An 8.8 kg battery pack, 160 mm wide, 230 long and 210 high, rides in a vehicle that shakes on crushed stone. It needs cushions at three places, and one part should serve all of them.

- On top: a strap 30 mm wide crosses the pack's width, 3 mm above it. The strap is 164 mm wide inside, with 3 mm bend radii at its corners. The cushion must keep the pack from rattling.
- At each end of the pack: an upright tray wall stands 4.5 mm away and rises 34 mm above the pack's seat. Here the pack must still lift out freely by hand.
- The place is dry and closed.
- The cushions are glued in place: one under the strap, the other two to the insides of the end walls, with their lower edge 3 mm above the pack's seat.
- Three go into each vehicle, 60 a year.

One thickness has to be tight in a 3 mm gap and loose in a 4.5 mm one. At 4 mm the pad is squeezed by a quarter under the strap, which holds the pack down and takes up its height tolerance. At the ends the same pad leaves 0.5 mm free, so the pack lifts out without dragging on it.

Foam does this where a hard strip would need shimming to each pack. It is laser-cut from sheet, so 60 a year need no cutting die.

The pad is 30 mm wide, which matches the strap and stays below the top of the 34 mm end wall. It is 150 mm long: 5 mm short of the pack's edge at each side, and clear of the strap's bends. The corners have 3 mm radii.

The model, in CadQuery:

```python
"""Battery pad."""

import cadquery as cq

PAD_T = 4

BATTERY = (160, 230, 210)
STRAP_W = 30


def make_battery_pad():
    return (
        cq.Workplane("XY")
        .rect(BATTERY[0] - 10, STRAP_W)
        .extrude(PAD_T)
        .edges("|Z")
        .fillet(3)
    )


result = make_battery_pad()
```
